Cartons up to 25 kg are held by friction alone between two flat, painted metal jaws on a robot, and one of these lines each jaw. The narrower jaw is 340 mm wide, and at least 66 mm of plain height is free above the jaws' lower edge; the cartons are 300 mm wide there, and about 1,000 N presses on each side. It must grip dusty cardboard without marking it, at 5 to 40 °C, and the product uses 2,000 a year.

Each pad carries half of a carton's weight, 123 N, under a 1,000 N press. Friction of 0.12 would just hold it at rest, and the arm's acceleration needs a good margin on that. NBR rubber on cardboard gives several times as much.

The pad is 320 × 50 mm, so it is longer than the carton's 300 mm and no edge of the jaw bites into the box. The pressure is 1,000 N / (300 × 50 mm) = 0.07 MPa, spread over a band rather than a line. The rubber does not follow a bulging side: solid NBR has a modulus of about 4 MPa, so 0.07 MPa squeezes 5 mm of it by less than 0.1 mm. The cardboard itself flattens against the pad, and where it stays bulged, the pressure is higher. The grip remains, as friction depends on the press and not on the area. The thickness of 5 mm serves to hold the box off the jaw's metal.

It is glued on, so no screw heads touch the carton. Corners of 5 mm radius are less ready to peel than sharp ones. A steel-rule die cuts it from sheet in one stroke.

The part in FreeCAD (millimetres):

```python
"""Jaw pad."""

import FreeCAD as App
import Part
from FreeCAD import Vector

PAD_SIZE, PAD_CORNER, PAD_THICK = (320, 50), 5, 5

w, h = PAD_SIZE
pad = Part.makeBox(w, h, PAD_THICK, Vector(-w / 2, -h / 2, 0))
uprights = [e for e in pad.Edges if e.BoundBox.ZLength > PAD_THICK / 2]

result = pad.makeFillet(PAD_CORNER, uprights)
Part.show(result)
```
